A socket's hinged cover must swing shut by itself, even on a panel that faces the ground. There its weight pulls it open with about 70 N mm.

What the spring has to fit, in mm from the hinge pin's axis:
- the pin, 8.1 across;
- a channel in the cover's arm round the pin, 13.4 across and 18 long;
- a seat in the cover for one end, reaching about 8 from the coil and, with the cover shut, rising 25° from straight ahead;
- a notch 1.8 wide in the fixed housing for the other end, 7.2 to one side of centre and 6.1 in front of the pin, down to 11.5 below it.

The cover opens 110°. The hinge is out in the rain, and 10,000 springs are needed each year.

More than 70 N mm is wanted with the cover shut, yet the wire must survive another 110° of winding. Many turns keep the torque from climbing steeply, so the coil has about 11, of 1.2 mm stainless 301 wire on an 11 mm mean diameter.

The rate is 190,000 × 1.2⁴ / (10.8 × 11 × 11.1) = 299 N mm a turn. Set 90° ahead, the spring gives 75 N mm when shut and 166 at the stop. There the bending stress is 32 × 166 / (π × 1.2³) = 980 MPa, or about 1,070 with the coil's curvature. That is high, but within reach of hard-drawn spring wire. The margin when shut is thin and needs a test with real hinge friction.

The coil is 15.6 mm long. Inside, it measures 10.3 mm when free and still 9.8 at the stop, so it stays free of the pin as it tightens. Its ends are plain straight legs, 8 mm for the cover and 11 for the housing, with no hooks to form.

The model shows the spring free, as it is coiled: 10.57 turns on an 11.5 mm mean diameter. In place with the cover open 94°, it is wound by 90 + 94 = 184°, to 11.08 turns on 11 mm. Coiled to that shape, it would go slack there and could not hold the cover shut.

The model, in CadQuery:

```python
"""Lid spring, drawn free; in place with the cover open 94 degrees, it has 184 degrees more wrap.

Z is the hinge pin's axis, with 0 at the cover's end of the coil.
"""

import math

import cadquery as cq

LID_OPEN = 94
SPRING_WIRE = 1.2
SPRING_R = 5.5
SPRING_PITCH = 1.3
SPRING_TURNS = 11
SPRING_PRELOAD = 90  # degrees, with the cover shut
LID_LEG, BARREL_LEG, LEG_SLOPE = 8, 11, 25
SPRING_WRAP = 360 * SPRING_TURNS + LID_OPEN + LEG_SLOPE - 90
SPRING_LENGTH = SPRING_PITCH * SPRING_WRAP / 360
# The sizes above are in place, with the cover open; free, the same wire makes fewer, wider turns over the same length
FREE_WRAP = SPRING_WRAP - SPRING_PRELOAD - LID_OPEN
FREE_R = SPRING_R * SPRING_WRAP / FREE_WRAP
FREE_PITCH = 360 * SPRING_LENGTH / FREE_WRAP


def spring_path():
    coil = cq.Wire.makeHelix(FREE_PITCH, SPRING_LENGTH, FREE_R).Edges()[0]
    start, end = coil.startPoint(), coil.endPoint()
    wrap = math.radians(FREE_WRAP)
    barrel_leg = cq.Vector(-math.sin(wrap), math.cos(wrap), 0) * BARREL_LEG
    return cq.Wire.assembleEdges(
        [
            cq.Edge.makeLine(start - cq.Vector(0, LID_LEG, 0), start),
            coil,
            cq.Edge.makeLine(end, end + barrel_leg),
        ]
    )


path = spring_path()
spring = (
    cq.Workplane("ZX", origin=(FREE_R, -LID_LEG, 0))
    .circle(SPRING_WIRE / 2)
    .sweep(path, transition="transformed")
)

result = spring
```
